A pool cleaner must hang upright as it sinks. This part gives lift in a flooded pocket high at the back of its frame.

Positions (x, y) are from a datum in the pocket, x rearward, y up; depths are either way from the frame's middle plane.
- Pocket walls: corners near (-29, 31), (11, 31) with a 22 mm radius, (20, -34), (10, -40) and (-6, -3). They close in by 0.1 mm from depth 9.9 to the middle plane.
- Covers close both sides. Their insides lie 12.9 deep along a crease through (-7, 20), which rises rearward at 45°. From there they fall by 8° toward the upper front corner and 2.5° the other way. Beyond depth 9.9 their skirts reach 1.5 mm in from the pocket's wall.
- Cover hooks 8 mm wide stand 3.4 mm in from the wall at (-12, 31), (9, 22), (18, -26) and (3, -23). They bend 0.8 mm further in when fitted. Each catches behind a ledge on the wall, 10 mm wide and 1.2 mm high, which reaches 1.5 mm either way from the middle plane. Behind the catch is 0.3 mm of play, by which a cover can lift.
- Lift: at least 14 g, acting as high as possible.
- Water to 2 m deep, chlorinated, 0 to 45 °C. No rattle.
- 40,000 a year.

Lift has to come from a small room and last under 0.2 bar of water. Closed-cell foam does that without a sealed shell that could leak. It is blown from a weighed charge in a shut mould that parts on the middle plane, so both sides are drafted from there.

The float fills only the top of the pocket and ends 1 mm above the datum, since lift lower down rights the cleaner less. Its outline is about 700 mm² and it is some 23 mm thick, which gives about 16 cm³ and nearly 16 g of lift.

It keeps at least 0.2 mm from the walls and 0.3 mm from the covers' sloping insides, which its faces follow. Its shoulders just touch the covers' skirts at depth 9.9 while both covers lie on their seats. As each cover can lift 0.3 mm, the float can have up to 0.6 mm of play across the frame, but foam so light and soft doesn't rattle. The pocket narrows downward, so the float can't drop. Two notches, 11 mm wide and reaching 4.6 mm in from the pocket's wall, clear the upper hooks even as they bend, and the ledges behind them.

CAD program (build123d, mm):

```python
"""Float. Wedged in the top of its pod, where it rights the cleaner most and pitches it least"""

import functools
import math
from build123d import *

DRAFT = 1
WALL = 3
SADDLE = [(-184, 143.5, 8), (-154, 158.5, 30), (-137, 170, 14), (-119, 170.5, 30)]
HANDLE_TOP = (-46, 201)
RIM_LINE = [(-235, 168, 16), (-224.5, 180, 4.5), *SADDLE, (*HANDLE_TOP, 46), (-4, 165, 150), (14, 143.3, 5), (58.5, 143, 25), (68, 74, 5), (55, 66, 2),
            (60.5, 49, 12), (43, 41.5, 4), (42, 30, 0), (-43.5, 30, 0), (-44, 35.5, 2), (-66, 49.5, 14), (-98, 45, 100), (-161, 29, 30), (-213.5, 93, 290)]
CROSS_RIB = [(-212, 92, 0), (-142, 108.3, 8), (-128, 124, 0)]
LOBE_RIB = [(-189.5, 97, 0), (-166, 68.5, 120), (-122, 39.5, 0)]
POD_RIB = [(12, 143.5, 0), (38, 105, 160), (54.5, 66, 0)]
POD_XY = (45, 109)
COVER_SEAT_Z = 9.9
POCKET_LAND = 0.4
CREASE_XY, CREASE_TURN, CROWN, CROWN_FALL, FACET_FALL = (38, 129), 45, 3, 2.5, 8
LOBE_HOOKS = {1: [(-194, 82), (-139, 45)], -1: [(-180, 79), (-173, 54)]}
POD_HOOKS = {1: [(33, 137), (60, 83)], -1: [(52, 130), (51, 87)]}
FLOAT_FOOT_Z, FLOAT_PLAY, COVER_SKIRT = 110, 0.3, 1.5
NOTCH_W, NOTCH_DEPTH = 11, 4.6


def rounded(corners, plane=Plane.XY):
    """A closed outline through corners (u, v) or (u, v, radius)."""
    with BuildSketch() as sketch:
        with BuildLine():
            FilletPolyline([c[:2] for c in corners], radius=[c[2] if len(c) > 2 else 0 for c in corners], close=True)
        make_face()
    face = sketch.face()
    return plane * (face if face.normal_at().Z > 0 else -face)


def section(corners):
    """A closed outline on the XZ plane."""
    return rounded(corners, Plane.XZ)


def grown(face, by):
    with BuildSketch() as sketch:
        add(face)
        offset(amount=by)
    return sketch.face()


def strip(corners, width):
    """A rib of even width along an open line."""
    with BuildSketch() as sketch:
        with BuildLine():
            FilletPolyline([c[:2] for c in corners], radius=[c[2] for c in corners[1:-1]])
            offset(amount=width / 2)
        make_face()
    face = sketch.face()
    return face if face.normal_at().Z > 0 else -face


def tapered(face, start, end, angle=DRAFT):
    """A drafted prism: the outline lies at z = start and shrinks toward z = end."""
    way = math.copysign(1, end - start)
    with BuildPart() as prism:
        extrude(Pos(0, 0, start) * face, abs(end - start), dir=(0, 0, way))
        draft(prism.faces().filter_by(lambda f: abs(f.normal_at().Z) < 0.5), Plane((0, 0, start), z_dir=(0, 0, way)), angle)
    return prism.part


@functools.cache
def bays():
    """What lies between the frame's flanges: the ballast's lobe, the open middle and the float's pod."""
    with BuildSketch() as sketch:
        add(grown(rounded(RIM_LINE), -WALL))
        for rib in (CROSS_RIB, LOBE_RIB, POD_RIB):
            add(strip(rib, WALL), mode=Mode.SUBTRACT)
    faces = []
    for face in sketch.faces().sort_by(Axis.X):
        with BuildSketch() as bay:
            add(face)
            offset(amount=-1.6)
            offset(amount=1.6)
        faces.append(bay.face())
    return faces


def hook_planes(bay, points):
    """At each hook: the origin on the pocket's wall, x into the pocket, z across the frame."""
    wall = grown(bay, -POCKET_LAND).outer_wire()
    feet = [wall.closest_points((*p, 0))[0] for p in points]
    return [Plane(foot, x_dir=Vector(p) - foot, z_dir=(0, 0, 1)) for foot, p in zip(feet, points)]


def pockets():
    lobe, _, pod = bays()
    return [(lobe, LOBE_HOOKS), (pod, POD_HOOKS)]


def float_outline(bay, hooks):
    """The top of the pocket, clear of the wall and the hooks."""
    with BuildSketch() as sketch:
        add(grown(bay, -POCKET_LAND - FLOAT_PLAY))
        with Locations(*(plane.location for plane in hook_planes(bay, hooks[1] + hooks[-1]))):
            RectangleRounded(2 * NOTCH_DEPTH, NOTCH_W, 1.6, mode=Mode.SUBTRACT)
        split(bisect_by=Plane((0, FLOAT_FOOT_Z, 0), z_dir=(0, 1, 0)))
        offset(amount=-1.5)
        offset(amount=1.5)
    return sketch.face()


def local(shape, origin):
    return Pos(-origin[0], -origin[1]) * shape


def pod_roof(height, side):
    """The room under the float cover's two facets, which meet at a soft crease."""
    across = Vector(0, 1).rotate(Axis.Z, CREASE_TURN)
    long, short = (height - run * math.tan(math.radians(fall)) for run, fall in ((70, CROWN_FALL), (25, FACET_FALL)))
    corners = [(-70, -height, 0), (-70, long, 0), (0, height, 30), (25, short, 0), (25, -height, 0)]
    with BuildPart() as roof:
        extrude(section([(u, side * z, r) for u, z, r in corners]), 60, both=True)
    return Plane((*CREASE_XY, 0), x_dir=across, z_dir=(0, 0, 1)) * roof.part


def pod_hollow(side, play=0.0):
    """The room inside a float cover's crown."""
    top = COVER_SEAT_Z + CROWN - play
    with BuildPart() as hollow:
        add(tapered(grown(pockets()[1][0], -POCKET_LAND - COVER_SKIRT - play), side * (COVER_SEAT_Z - 1), side * (top + 1)))
        add(pod_roof(top, side), mode=Mode.INTERSECT)
    return local(hollow.part, POD_XY)


bay, hooks = pockets()[1]
with BuildPart() as foam:
    add(local(tapered(float_outline(bay, hooks), 0, COVER_SEAT_Z + CROWN, 1.5), POD_XY))
    with BuildPart(mode=Mode.INTERSECT):
        add(pod_hollow(1, FLOAT_PLAY))
        extrude(local(bay, POD_XY), COVER_SEAT_Z)
    mirror(about=Plane.XY)

result = foam.part
```
